Please design the outward-facing shell of a toy robot's right arm, 200,000 a year. Sizes are in mm from the point where the shoulder axis meets the plane between the two shells.

The styled outline is a shoulder drum 21.4 across that may stand out 9.2, a neck of 8 at the elbow, and a forearm 23 across on an axis 14.4 below, ending 36.4 ahead.

The inner shell turns in the torso on a hollow journal. Its bore lies on the shoulder axis, begins 2 in from the parting plane, 5.8 wide, narrows to 5.55 and ends 13.1 in from the plane. One 2.3 mm tapping screw comes through from the inner shell, 25.5 ahead and 14.4 down, and reaches 6 past the plane.

Between the shells sits the hand, 19.2 across, with a flange 20.6 across and 1.4 thick, 29.8 ahead, notched 2.1 wide at each side. A child pulls the hand with up to 90 N, also sideways.

One screw near the hand closes the arm, but it does nothing for the shoulder end. There a sideways pull would bend the inner shell's half of the neck alone. So this shell gets a hollow dowel that reaches 12 mm past the parting plane, the last 10 of them in the journal's bore. It tapers with the bore and keeps 0.1 mm of play, and both halves of the neck then share the load.

The dowel has a 3 mm bore, which keeps its wall near that of the shell, and a chamfered tip to find its hole. Four ribs, 1 mm thick, brace it inside the drum.

The shell is polycarbonate (PC), 1.6 mm thick. A 5 mm boss takes the screw. Its hole starts 2.0 wide, 0.1 more than in ABS, because PC cracks round a tight screw. A rib crosses the elbow at the front of the neck. The cuff has half a groove for the hand's flange, with a key that stops the hand from turning.

Even shared, 90 N sideways is too much for an 8 mm neck in ABS: 90 × 32 / 50.3 = 57 MPa in a solid round, and ABS yields at about 42. A neck of 10 would see only 29 MPa, but the styled outline has 8. PC yields at about 62, so the neck of 8 first yields at 62 × 50.3 / 32 = 97 N, and a solid round folds only at 1.7 times that.

Two loose halves that bend side by side would see up to 90 × 32 / 24.4 = 118 MPa, too much for PC as well. So the shells are joined with two-part acrylic cement, across the neck and along the whole rim from the drum to the hand's flange, and while it sets, the screw clamps them near the hand and a sprung jig presses them together at the drum and the neck. Along the forearm the cement bears 90 × 32 / 4.7 = 610 N on about 85 mm², or 7 MPa; it holds 10 or more on PC. The faces meet flat and need no groove. I ask the inner shell's designer for PC too, with the same neck of 8 and a flat face to cement.

The neck has only 8% in hand before it yields, and a dry spot in the cement would spend that. The first cemented arms should be pulled sideways with 90 N.

CAD program (CadQuery, mm):

```python
"""Right outer arm, moulded in PC and cemented to the inner one across the neck and along the rim."""

import math
import cadquery as cq

WALL, THIN, RIB = 2.0, 1.6, 1.2  # walls of the body, of the smaller shells, and ribs
DRAFT = 0.6
LEAD_IN = 0.3
BITE = 0.8  # how far inside the skin a rib or boss ends
PILOT_D, BOSS_D = 1.9, 5.0  # the pilot is 0.1 wider than in ABS, as PC cracks round a tight screw
DRUM_R, DRUM_IN, DRUM_OUT = 10.7, 9.5, 9.2
FOREARM_DROP, NECK_D, ARM_SCREW_Y = 14.4, 8, -25.5
FOREARM = [(0, 3.6), (4, 5), (7.2, 10), (10.1, 18.5), (11.5, 27.3), (11.5, 32)]  # radius, distance ahead
CUFF_R, CUFF_END = 11, 36.4
HAND_R = 9.6
HAND_FLANGE_R = 10.3
HAND_FLANGE_T = 1.4
HAND_ROOT = 29.8
HAND_KEY_W, ELBOW_RIB_Y = 2, -10
JOURNAL_D = 9
JOURNAL_BORE = JOURNAL_D - 2 * THIN
DOWEL_L, DOWEL_PLAY, DOWEL_BORE, DOWEL_RIB_T, DRUM_RIB_ANGLES = 12, 0.1, 3, 1, (75, 165)


def tan(angle):
    return math.tan(math.radians(angle))


def peg(foot, way, d, length, draft=DRAFT):
    """A round boss, pin or hole, d across at its foot, that narrows along its way."""
    foot, way = cq.Vector(*foot), cq.Vector(*way)
    if draft:
        return cq.Solid.makeCone(d / 2, d / 2 - length * tan(draft), length, foot, way)
    return cq.Solid.makeCylinder(d / 2, length, foot, way)


def socket(foot, way, d, length, draft=DRAFT):
    """The same, widening along its way."""
    return peg(foot, way, d, length, -draft)


# radius along x, distance ahead along y
FOREARM_PLANE = cq.Plane(origin=(0, 0, -FOREARM_DROP), xDir=(-1, 0, 0), normal=(0, 0, 1))


def arm_form(inset):
    """Shoulder drum, elbow and forearm of the left arm, so far inside their skin."""
    r, shoulder = DRUM_R - inset, FOREARM[-1]
    curve = [(max(a - inset * (1 + 1.5 / b), 0), b + inset * max(1 - (b - FOREARM[0][1]) / 4, 0))
             for a, b in (FOREARM[:-1] if inset else FOREARM)]
    if inset:
        cuff = [(0, curve[-1][1])]
    else:
        cuff = [(CUFF_R + 0.1, shoulder[1] + 0.3), (CUFF_R, CUFF_END - 0.8), (CUFF_R - 0.6, CUFF_END), (0, CUFF_END)]
    drum = (
        cq.Workplane("XY")
        .polyline([(inset - DRUM_IN, 0), (inset - DRUM_IN, r - 0.35), (0, r), (DRUM_OUT - inset, r - 0.35), (DRUM_OUT - inset, 0)])
        .close()
        .revolve(360, (0, 0, 0), (1, 0, 0))
        .edges("%CIRCLE and >X")
        .fillet(4 - inset)
    )
    forearm = (
        cq.Workplane(FOREARM_PLANE)
        .spline(curve, tangents=[(1, 0), (0.05 if inset else -0.04, 1)], scale=False)
        .polyline(cuff, includeCurrent=True)
        .close()
        .revolve(360, (0, 0, 0), (0, 1, 0))
    )
    arm = drum.union(forearm)
    if not inset:
        arm = arm.union(peg((0, -3, -5), (0, -5, -9), NECK_D, 10, 0))
    return arm


def cuff_room():
    """The groove for the hand's flange, with a key at each side, and the cuff's bore."""
    groove, bore, end = HAND_FLANGE_R + 0.1, HAND_R + 0.1, HAND_ROOT + HAND_FLANGE_T
    room = (
        cq.Workplane(FOREARM_PLANE)
        .polyline([(0, HAND_ROOT - 3), (bore - 0.6, HAND_ROOT - 3), (bore - 0.6, HAND_ROOT - 0.2), (groove, HAND_ROOT - 0.05),
                   (groove, end + 0.05), (bore, end + 0.15), (bore, CUFF_END + 1), (0, CUFF_END + 1)])
        .close()
        .revolve(360, (0, 0, 0), (0, 1, 0))
    )
    keys = (
        cq.Workplane("XY", origin=(0, -(HAND_ROOT + end) / 2, -FOREARM_DROP))
        .rarray(2 * (bore + 1.1), 1, 2, 1)
        .box(2, HAND_FLANGE_T + 2, HAND_KEY_W)
    )
    return room.cut(keys)


X = (1, 0, 0)
screw = (0, ARM_SCREW_Y, -FOREARM_DROP)

bosses = cq.Workplane(obj=socket(screw, X, BOSS_D, 12))
# a rib across the elbow backs the front of the neck, which a pull on the hand opens
rib_low, rib_high = -2 * FOREARM_DROP, -DRUM_R / 2
bosses = bosses.union(
    cq.Workplane("ZY", origin=(DRUM_IN, ELBOW_RIB_Y, (rib_low + rib_high) / 2))
    .rect(rib_high - rib_low, RIB)
    .extrude(DRUM_IN, taper=DRAFT)
)
# four ribs brace the dowel
rib = (
    cq.Workplane("ZY", origin=(DRUM_OUT - BITE, 0, 0))
    .rect(DOWEL_RIB_T, 2 * DRUM_R)
    .extrude(DRUM_OUT - BITE - WALL, taper=DRAFT)
)
for turn in DRUM_RIB_ANGLES:
    bosses = bosses.union(rib.rotate((0, 0, 0), X, turn))
bosses = bosses.intersect(
    arm_form(BITE).union(peg((0, 1 - FOREARM[-2][1], -FOREARM_DROP), (0, -1, 0), 2 * HAND_FLANGE_R, HAND_ROOT, 0))
)

outer_half = cq.Workplane("XY").box(50, 100, 100, centered=(False, True, True))
shell = (
    arm_form(0)
    .cut(arm_form(THIN))
    .cut(cuff_room())
    .intersect(outer_half)
    .union(bosses)
    # the cored hole that a tapping screw cuts its thread in
    .cut(peg(screw, X, PILOT_D + 0.1, 8.6))
)

# a hollow dowel reaches deep into the journal, so that both halves of the neck bear a sideways push on the hand
tip, floor = (-DOWEL_L, 0, 0), DRUM_OUT - THIN
dowel = (
    cq.Workplane(obj=socket(tip, X, JOURNAL_BORE - DOWEL_PLAY - 2 * (DOWEL_L - 1) * tan(DRAFT), DOWEL_L + floor + BITE))
    .faces("<X")
    .edges()
    .chamfer(LEAD_IN)
)
shell = shell.union(dowel).cut(peg(tip, X, DOWEL_BORE, DOWEL_L + floor))

result = shell.mirror("YZ")
```
